A bass drum stands on its rear hoop and two folding legs. This is the leg on the player's right.

Datum: the middle of its pivot, 175 mm above the floor.
- Pivot axis: runs forward, rising 22° and turned 7° outward.
- Bracket: a fold 25 mm long, centred on the datum, with room for a 9.6 mm round. It clamps the leg.
- A 4 mm spring pin through the datum stops the leg standing and folded.
- Foot: 101 mm forward and 136 mm outward of the datum, on the floor. It must bite into carpet.
- Folded, the leg swings 68° inward round the shell (277.8 mm radius; its axis is 261 mm inward and about 120 mm above the datum). No part may then be more than 360 mm from the shell's axis.
- Tension rod: 4.7 mm round, parallel to the shell's axis, 23 mm inward of the datum and 53 mm below it. The folded leg lies over it and must not touch it.
- Load: 42 N at the foot, plus pedal blows.
- 3,000 a year, bright finish.

The leg is 9.5 mm S235 rod, which fits the fold with 0.1 mm to spare. It is cut, pointed, bent, cross-drilled in a jig and nickel-plated. The foot is at most 241 mm from the bracket's mouth: 42 N x 241 mm = 10 N m, or 120 MPa against a yield of 235. The rest is in hand for blows.

A straight leg to this foot would run into the drum before it had swung 68°. So the rod leaves the pivot through an 85° bend, runs 146 mm, and turns 58° at a knee. Standing, the knee points the last 106 mm at the floor; folded, it turns that length round the shell. The widest point is then about 348 mm out.

Folded 68°, the leg clears the tension rod by 5 mm. One degree of error at the stop moves it 1.3 mm there, so the gap allows for nearly 4°. This sets the pin hole's angle and the knee's. A hole drilled 70° round, a 50° knee and a last length of 99 mm would put the foot within 1 mm of the same place, but the folded leg would lie 4° further in and clear the rod by only 0.06 mm: many legs would strike it.

Both bends have a 10 mm centre-line radius, just over one diameter. The pivot's end is flush with the bracket. The 4 mm hole is drilled 74° round from the plane of the first bend, which sets the standing angle. Both ends have a 3 mm chamfer, which points the foot.

The model, in CadQuery:

```python
"""Spur."""

from math import cos, radians, sin, sqrt, tan
import cadquery as cq

SHELL_R = 277.8
RING_X, RING_HIGH = 161, 11
HOOP_R, HOOP_WALL, HOOP_WIDE = 289, 8, 42  # five plies with staggered butt seams
HOOP_X = RING_X + RING_HIGH
HOOK_R = HOOP_WALL / 2
HOOK_X = HOOP_X + HOOP_WIDE - HOOK_R  # middle of the hoop's round edge
TILT = 1.5  # the drum stands on its rear hoop, and the spurs lift the front
BRACKET_X, BRACKET_AT, BRACKET_SKEW = 5, -18.5, 22
STRAP_WIDE, STRAP_T, STRAP_GAP = 25, 3, 9.6  # folded round a mandrel of the gap's size
PIVOT_Y = -33.5
PIVOT_Z = STRAP_T + STRAP_GAP / 2
PIN_D = 4
SPUR_D, SPUR_REACH, SPUR_BEND, SPUR_BEND_R = 9.5, 23, 85, 10
SPUR_THIGH, SPUR_KNEE = 146, 58  # the knee turns the leg toward the floor, and round the shell when it is folded
SPUR_POINT = 3  # pointed tip
SWING = 74  # the leg stands so far out from the bracket's plane; folded 68 degrees from there, it clears the tension rod by 5


def on_drum(angle, radius=SHELL_R, x=0):
    """A place on the drum, whose axis is x: z points outward, angle rises from the near side."""
    return cq.Location((0, 0, 0), (1, 0, 0), 90 - angle) * cq.Location((x, 0, radius))


DRUM = (
    cq.Location((-HOOK_X, 0, HOOK_R))
    * cq.Location((0, 0, 0), (0, 1, 0), -TILT)
    * cq.Location((HOOK_X, 0, HOOP_R - HOOK_R))
)
BRACKET = on_drum(BRACKET_AT, x=BRACKET_X) * cq.Location((0, 0, 0), (0, 0, 1), BRACKET_SKEW)
PIVOT = cq.Location((0, PIVOT_Y, PIVOT_Z))
SPUR_END = STRAP_WIDE / 2  # the short end stops flush with the bracket
SPUR_STRAIGHT = SPUR_END + SPUR_REACH - SPUR_BEND_R * tan(radians(SPUR_BEND / 2))


def spur_path(hand):
    """Centre line of the near (1) or far (-1) spur down to the end of its knee: the pivot is x, and the leg hangs toward -y."""
    turn = radians(SPUR_BEND)
    along = cq.Vector(cos(turn), -sin(turn), 0)
    start = cq.Vector(-SPUR_END, 0, 0)
    bend_start = cq.Vector(SPUR_STRAIGHT - SPUR_END, 0, 0)
    bend_end = bend_start + cq.Vector(sin(turn), cos(turn) - 1, 0) * SPUR_BEND_R
    thigh_end = bend_end + along * SPUR_THIGH
    ahead, down = SPUR_BEND_R * sin(radians(SPUR_KNEE)), SPUR_BEND_R * (1 - cos(radians(SPUR_KNEE)))
    knee_end = thigh_end + along * ahead - cq.Vector(0, 0, hand * down)
    return [
        cq.Edge.makeLine(start, bend_start),
        cq.Edge.makeTangentArc(bend_start, cq.Vector(1, 0, 0), bend_end),
        cq.Edge.makeLine(bend_end, thigh_end),
        cq.Edge.makeTangentArc(thigh_end, along, knee_end),
    ]


def shin_length():
    """From the knee until the tip stands on the floor."""
    swing = cq.Location((0, 0, 0), (1, 0, 0), -SWING)
    knee = spur_path(1)[-1].moved(DRUM * BRACKET * PIVOT * swing)
    fall = -knee.tangentAt(1).z
    return round((knee.endPoint().z - (SPUR_D / 2 - SPUR_POINT) * sqrt(1 - fall**2)) / fall, 1)


SPUR_SHIN = shin_length()
hand = 1

path = spur_path(hand)
knee_end = path[-1].endPoint()
path.append(cq.Edge.makeLine(knee_end, knee_end + path[-1].tangentAt(1) * SPUR_SHIN))

pin = (
    cq.Workplane("XZ")
    .circle(PIN_D / 2)
    .extrude(SPUR_D, both=True)
    .rotate((0, 0, 0), (1, 0, 0), hand * SWING)
)

result = (
    cq.Workplane("YZ", origin=(-SPUR_END, 0, 0))
    .circle(SPUR_D / 2)
    .sweep(cq.Wire.assembleEdges(path))
    .faces("%PLANE")
    .edges()
    .chamfer(SPUR_POINT)
    .cut(pin)
)
```
